We need the fixed jaw of a pair of bypass pruning shears, 200,000 a year. Datum: pivot axis at (0, 0), tips toward +x, z = 0 the face on which the blade slides.

- The open blade has a convex edge, radius 55 mm, from (23, −5) to (52.5, 34.5). It closes 50° clockwise.
- The pivot bolt has a 6.15 mm square, corners rounded 1.3 mm, that must not turn in the jaw.
- The palm-side handle takes the jaw's tail, with 4.2 mm holes at (−24, 19) and (−36.5, 20).
- A 5 mm lock pin slides 7.4 mm from (−18.6, 13.2), 30° below +x. A key running ahead of it reaches 6.5 mm beyond the pin's axis. The thumb slide runs flat on the jaw's back, over one fastener.
- The other handle stops against the jaw's belly between (5.5, −21.3) and (10.6, −25.3).

An 18 mm stem presses with 980 N, 32 mm from the pivot; the hand gives 300 N at 105 mm. Expect sap and rain.

The jaw has to hold a stem, guide the blade and carry the hand's moment past a slot. I blank it from 4 mm C45, harden it, grind it and chrome plate it. Beside the slot the plate is about 18 mm wide, and 300 N x 82 mm gives roughly 120 MPa there.

The edge is concave, radius 43 mm running into 14 mm at the throat, and rises toward the tip to check a sliding stem. It is milled 0.2 mm clean of the sheared rim, leaving a land about 1.2 mm high with a 55° relief behind it. A 0.4 mm groove in the sliding face takes sap.

The broached square is 6.35 mm, 0.2 mm over the bolt's, so a plated bolt still enters but can't spin. The slot is 5.2 mm wide and 16.4 mm long: its rear end stops the pin and its front end stops the key. Both fastener holes are countersunk to 7 mm at the back, which keeps the thumb slide's path flat.

The part in CadQuery (millimetres):

```python
"""Hook."""

import math
import cadquery as cq


def past(start, end, by=3):
    """The corner where a line from start runs out past its end."""
    point = cq.Vector(end[:2]) + (cq.Vector(end[:2]) - cq.Vector(start[:2])).normalized() * by
    return point.x, point.y, 0


HOOK_T = 4
HOOK_EDGE = [(62, -14.7, 0.8), (39.4, -23.5, 43), (19.2, -16.9, 14), (12, -4, 10)]
HOOK_TANG = [(-2.2, 14.8, 20), (-23.5, 26.8, 8), (-41, 25.2, 4.8), (-41, 15, 4.8), (-28, 12, 8)]
HOOK = [(-7.5, -11, 12), (19, -32, 30), (43, -34.2, 50), (63.6, -24, 5), *HOOK_EDGE, (11.5, 6, 12), *HOOK_TANG]
LAND_PATH = [past(*HOOK_EDGE[1::-1]), *HOOK_EDGE[1:3], past(*HOOK_EDGE[2:], -4)]
HOOK_BEVELS = [([(1, -28.5, 0), (10.5, -26.2, 3), (19.5, -32, 28), (42.5, -35, 60), (67.3, -25, 0)], -2.1, 17),
               (LAND_PATH, -0.9, -55)]
LAND_CUT, LAND_H = 0.2, 1.3  # the counter edge is cut clean of the blank's sheared rim
GROOVE_D, GROOVE_DEPTH = 2, 0.4  # sap groove, along the top of the chamfer
GROOVE_FROM_PATH = HOOK_BEVELS[0][1] / -math.tan(math.radians(HOOK_BEVELS[0][2]))
RIVETS = [(-24, 19), (-36.5, 20)]
RIVET_HOLE = 4.2
RIVET_SINK_D = 7
SQUARE = 6.15
SQUARE_R = 1.3
SQUARE_PLAY = 0.2
LOCK_AT, LOCK_ANGLE, LOCK_TRAVEL, SLOT_W = cq.Vector(-18.6, 13.2), -30, 7.4, 5.2
LOCK_WAY = cq.Vector(math.cos(math.radians(LOCK_ANGLE)), math.sin(math.radians(LOCK_ANGLE)))
LOCK_D = 5
KEY_AT = 4
SLOT_MID, SLOT_L = LOCK_AT + LOCK_WAY * ((LOCK_TRAVEL + KEY_AT) / 2), LOCK_TRAVEL + KEY_AT - (SLOT_W - LOCK_D)


def bends(corners):
    """The start, middle and end of the arc at each corner between the first and the last."""
    arcs = []
    for before, corner, after in zip(corners, corners[1:], corners[2:]):
        point, radius = cq.Vector(corner[:2]), corner[2]
        back = (cq.Vector(before[:2]) - point).normalized()
        ahead = (cq.Vector(after[:2]) - point).normalized()
        half = back.getAngle(ahead) / 2
        reach = radius / math.tan(half)
        middle = point + (back + ahead).normalized() * (radius / math.sin(half) - radius)
        arcs.append((point + back * reach, middle, point + ahead * reach))
    return arcs


def run(start, arcs):
    """Lines and arcs in turn, from start to the end of the last arc."""
    line = cq.Workplane("XY").moveTo(start.x, start.y)
    for begin, middle, end in arcs:
        line = line.lineTo(begin.x, begin.y).threePointArc(middle, end)
    return line


def outline(corners):
    """The closed line through the corners, rounded by their radii."""
    arcs = bends([corners[-1], *corners, corners[0]])
    return run(arcs[-1][2], arcs).close()


def path(corners):
    """The open line through the corners, rounded by their radii."""
    return run(cq.Vector(corners[0][:2]), bends(corners)).lineTo(*corners[-1][:2]).wire()


def section(corners):
    """The workplane across the start of a path, with x to the left and y along z."""
    start = cq.Vector(corners[0][:2])
    way = cq.Vector(corners[1][:2]) - start
    return cq.Workplane(cq.Plane(origin=start, xDir=cq.Vector(0, 0, 1).cross(way), normal=way))


def swept(profile, corners):
    """A profile, drawn on the section of a path, run along it."""
    return profile.sweep(path(corners), transition="transformed")


def bevel(corners, z, angle, face):
    """What a wheel takes off: the metal left of its path slopes from z to the face; a negative angle for the underside."""
    slope, clear = math.tan(math.radians(angle)), face + math.copysign(0.1, angle)
    profile = section(corners).polyline([(-1, z - slope), ((clear - z) / slope, clear), (-1, clear)]).close()
    return swept(profile, corners)


hook = outline(HOOK).extrude(-HOOK_T)
square = (
    cq.Workplane("XY")
    .rect(SQUARE + SQUARE_PLAY, SQUARE + SQUARE_PLAY)
    .extrude(-HOOK_T)
    .edges("|Z")
    .fillet(SQUARE_R)
)
slot = (
    cq.Workplane("XY")
    .moveTo(SLOT_MID.x, SLOT_MID.y)
    .slot2D(SLOT_L + SLOT_W, SLOT_W, LOCK_ANGLE)
    .extrude(-HOOK_T)
)
hook = hook.cut(square).cut(slot)

# seen from below, y runs the other way
hook = (
    hook.faces("<Z")
    .workplane(origin=(0, 0, -HOOK_T))
    .pushPoints([(x, -y) for x, y in RIVETS])
    .cskHole(RIVET_HOLE, RIVET_SINK_D, 90)
)

for ground, face in zip(HOOK_BEVELS, (0, -HOOK_T)):
    hook = hook.cut(bevel(*ground, face))

land = section(LAND_PATH).polyline([(-1, 1), (-1, -LAND_H), (LAND_CUT, -LAND_H), (LAND_CUT, 1)]).close()
hook = hook.cut(swept(land, LAND_PATH))

groove = (
    section(HOOK_BEVELS[0][0])
    .moveTo(GROOVE_FROM_PATH, GROOVE_D / 2 - GROOVE_DEPTH)
    .circle(GROOVE_D / 2)
)
hook = hook.cut(swept(groove, HOOK_BEVELS[0][0]))

result = hook
```
